- Closes the service hatch under a robot's pedestal, below the waist motor and its cables.
- Datum: the underside of the foot, which stands flat on a bench.
- Recess in the foot: Ø163, 5 mm deep, with a Ø140 opening above it.
- Four M4 threads in the recess floor, on Ø151, at 45° to the foot's sides.
- Nothing may stand below the datum.
- No load beyond a cable resting on it; dust from the bench side.
- 300 a year.

A lid with no load needs only to be flat and stay inside the recess. I cut a Ø162 disc from 2 mm DC01 sheet by laser and zinc plate it. It drops into the Ø163 recess with half a millimetre all round and laps the opening by 11 mm.

The thickness follows from the 5 mm depth. With 2 mm of sheet, 3 mm remain for the screw heads. An M4 button head is 2.2 mm high, so it ends 0.8 mm above the bench; a cap head, at 4 mm, would hold the foot off it. Four 4.5 mm holes on Ø151 take the screws. There is no gasket groove or rim: the plate keeps dust and fingers out, no more.

The part in FreeCAD (millimetres):

```python
"""Bottom plate. z = 0 is its underside, 3 mm above the underside of the foot."""

import math

import FreeCAD as App
import Part
from FreeCAD import Vector

CLEARANCE = {2.5: 2.9, 3: 3.4, 4: 4.5, 5: 5.5, 6: 6.6, 8: 9}
HATCH_PLATE_D = 162
HATCH_PCD = 151
PANEL_T = 2


def bottom_blank():
    plate = Part.makeCylinder(HATCH_PLATE_D / 2, PANEL_T)
    holes = []
    for i in range(4):
        a = math.radians(45 + 90 * i)
        pos = Vector(HATCH_PCD / 2 * math.cos(a), HATCH_PCD / 2 * math.sin(a), 0)
        holes.append(Part.makeCylinder(CLEARANCE[4] / 2, PANEL_T, pos))
    return plate.cut(holes)


# Closes the hatch under the waist motor
result = bottom_blank()
Part.show(result)
```
